- Lies between a vacuum gripper's duct plate and its foam pad, and meters the air of each suction cell.
- Datum: the gripper's middle. The duct plate and the pad are both 200 x 240 mm with 6 mm corners.
- The pad has 3 x 5 cells of 57 x 40 mm, 63 and 46 mm apart. A duct 10 mm wide, open below, passes over the middle of each.
- The duct plate has eight M3 threads: at x ±82, y 0 and ±92, and at x 0, y ±104.
- Four M6 screws on a 28.3 mm square, with heads of 10 mm, hold the gripper. A key must reach them from below.
- Vacuum: 60 kPa. Small cartons leave cells open, and each may lose about 7 l/min at most.
- The foam is glued on; 80 a year.

An open cell must not spoil the vacuum in the others, so each cell gets a small hole of its own. At 60 kPa a hole of 1 mm passes about 7 l/min. If only one cell is covered, the other fourteen lose about 100 l/min.

The part is a flat sheet of 6061-T6, 1 mm thick, laser cut in one go and anodised. Fifteen holes of 1 mm stand on the 63 x 46 mm grid, under the ducts. The sheet also closes the ducts from below, and it is cheap to replace if the holes clog.

Eight 3.4 mm holes take the M3 screws. All lie inside cells, so their heads don't press on the foam. Four 11 mm holes let the M6 heads through, and the gripper comes off whole. They keep more than 3 mm from the nearest duct, which leaves room for sealant.

The model, in build123d:

```python
"""Orifice plate."""

import math
from build123d import *

STEM_PCD = 40
STEM_HOLES = STEM_PCD * math.cos(math.radians(45))
GRIPPER_L = 200
GRIPPER_W = 240
GRIPPER_R = 6
CELL_PITCH = (63, 46)
CELLS = (3, 5)
ORIFICE_D = 1
SOLE_T = 1
SOLE_SCREWS = [(x, y) for x in (-82, 82) for y in (-92, 0, 92)] + [(0, -104), (0, 104)]  # inside the cells
CLEAR = {3: 3.4, 4: 4.5, 5: 5.5, 6: 6.6, 8: 9}
SINK = {4: 8, 5: 10, 6: 11, 8: 15}
CUT = Mode.SUBTRACT

with BuildPart() as sheet:
    with BuildSketch():
        RectangleRounded(GRIPPER_L, GRIPPER_W, GRIPPER_R)
        with GridLocations(*CELL_PITCH, *CELLS):
            Circle(ORIFICE_D / 2, mode=CUT)
        with Locations(*SOLE_SCREWS):
            Circle(CLEAR[3] / 2, mode=CUT)
        with GridLocations(STEM_HOLES, STEM_HOLES, 2, 2):
            Circle(SINK[6] / 2, mode=CUT)  # the gripper comes off whole, by the four screws in its middle cell
    extrude(amount=SOLE_T)

result = sheet.part
```
